Two floor plates of a motion platform must be tied together at the rear, and the tie also carries cable fittings. Twelve are needed a year. Datum: mid length, the floor, and the upright plane of the plates' facing edges; y points away from the plates.

- The plates are 25 mm high. Each offers M8 threads at x = ±740, ±795 and ±850 and an 8 mm dowel at ±685, all at y = −11.
- A leg's sideways thrust along the tie reaches 6 kN, either way.
- Cables of 6 mm pass underneath.
- A hood, a panel and two clips sit on top, 47 mm above the floor, with M5 screws at y = 20 and x = ±60, ±125, ±200 and ±520.
- Three clips sit on the face toward the plates, with M5 screws 29 mm above the floor at x = −330, −180 and 180.
- Indoors, dusty.

The tie has to lie on the plates at 25 mm, yet run beside them with its top at 47 mm. So the bar is 40 × 35 mm and hangs 12 mm above the floor, which leaves 6 mm of air over a cable. At each end a lug 11 mm thick reaches 30 mm over the plate. Bar and lugs are one piece of aluminium flat bar, rebated from both sides; separate lugs would add a joint in the load path.

The thrust enters at the screw row, 31 mm from the bar's middle. Direct stress is 6,000/1,400 = 4 MPa, and bending adds 6,000 × 31/9,333 = 20 MPa. At the edge of a small tapped hole the sum of 24 MPa rises about threefold, to some 72 MPa. The alloy, 6061-T6, yields at about 240 MPa and bears some 95 MPa in lasting reversals, so it holds. Dowels set the plates' distance and three screws clamp each end. If the bar's face also touched the plates' edges, with no gap, a small error in either would keep the dowels from entering. So below the level of the lugs' underside that face is set back 0.5 mm, from x = ±620 to each end. The step starts with a 10 mm radius, because a sharp one would weaken the bar's most stressed face. With it the stress there, 25 MPa, rises by less than half, to some 36 MPa.

The M5 threads are 13 mm deep. A 10 mm radius eases each lug's inner corner.

The part in CadQuery (millimetres):

```python
"""Rear bar. Here z starts at the bar's underside, 12 mm above the floor."""

import cadquery as cq

PLATE_T = 25  # floor plates
METRIC = {3: (0.5, 2.5, 3.4, 6.5, 5.5, 2.5), 4: (0.7, 3.3, 4.5, 8, 7, 3), 5: (0.8, 4.2, 5.5, 10, 8.5, 4), 6: (1, 5, 6.6, 11, 10, 5), 8: (1.25, 6.8, 9, 14, 13, 6), 10: (1.5, 8.5, 11, 17, 16, 8), 12: (1.75, 10.2, 13.5, 20, 18, 10)}
PITCH, CORE, CLEAR = ({d: row[k] for d, row in METRIC.items()} for k in range(3))
RUNOUT = 3  # pitches of drilled hole below a blind thread
BAR_W = 40
BAR_H = 35
BAR_L = 1736
BAR_Z = 12
LUG_W, LUG_T, LUG_FROM, LUG_R = 30, 11, 645, 10  # the lug at each end lies on a floor plate
LUG_SEAT = PLATE_T - BAR_Z
LUG_ROW, LUG_SCREWS, LUG_DOWEL, LUG_DOWEL_D = 11, (740, 795, 850), 685, 8
EDGE_GAP, EDGE_GAP_FROM, EDGE_GAP_R = 0.5, 620, 10  # off the floor plates' edges, so that the dowels alone set the distance; full depth from here to each end
PANEL_SCREWS = [(s * x, BAR_W / 2) for s in (-1, 1) for x in (125, 200)]
REAR_CLIPS = (-520, 520)
TRUNK_CLIPS = (-330, 180, -180)
TRUNK_CLIP_Z = 17
HOOD_SCREWS = [(x, BAR_W / 2) for x in (-60, 60)]


def tapped(holes, d, depth):
    """A thread of that depth, in a hole that is drilled deeper."""
    return holes.cboreHole(CORE[d], d, depth, depth + RUNOUT * PITCH[d])


SMALL_TAP = 13
BAR_SCREWS = [(s * x, -LUG_ROW) for s in (-1, 1) for x in LUG_SCREWS]
BAR_DOWELS = [(s * LUG_DOWEL, -LUG_ROW) for s in (-1, 1)]
TRUNK_CLIP_TAPS = [(x, TRUNK_CLIP_Z) for x in TRUNK_CLIPS]
REAR_CLIP_TAPS = [(x, BAR_W / 2) for x in REAR_CLIPS]
TOP_TAPS = REAR_CLIP_TAPS + HOOD_SCREWS + PANEL_SCREWS

lug_plane = cq.Workplane("XY", origin=(0, -LUG_W, LUG_SEAT))
between_lugs = (
    cq.Workplane("XY", origin=(0, -LUG_W, LUG_SEAT))
    .box(2 * LUG_FROM, 2 * LUG_W, LUG_T, centered=(True, True, False))
    .edges("|Z")
    .fillet(LUG_R)
)
lugs = lug_plane.box(BAR_L, LUG_W + BAR_W / 2, LUG_T, centered=(True, False, False)).cut(between_lugs)

gaps = (
    cq.Workplane("XY")
    .pushPoints([(s * BAR_L / 2, EDGE_GAP - LUG_W / 2) for s in (-1, 1)])
    .rect(BAR_L - 2 * (EDGE_GAP_FROM - EDGE_GAP_R), LUG_W)
    .extrude(LUG_SEAT)
    .edges("|Z")
    .fillet(EDGE_GAP_R)
)

bar = (
    cq.Workplane("XY")
    .box(BAR_L, BAR_W, BAR_H, centered=(True, False, False))
    .union(lugs)
    .cut(gaps)
)

lug_top = cq.Workplane("XY", origin=(0, 0, LUG_SEAT + LUG_T))
bar = bar.copyWorkplane(lug_top).pushPoints(BAR_SCREWS).hole(CLEAR[8])
bar = bar.copyWorkplane(lug_top).pushPoints(BAR_DOWELS).hole(LUG_DOWEL_D)

bar = tapped(bar.copyWorkplane(cq.Workplane("XZ")).pushPoints(TRUNK_CLIP_TAPS), 5, SMALL_TAP)
bar = tapped(bar.copyWorkplane(cq.Workplane("XY", origin=(0, 0, BAR_H))).pushPoints(TOP_TAPS), 5, SMALL_TAP)

result = bar
```
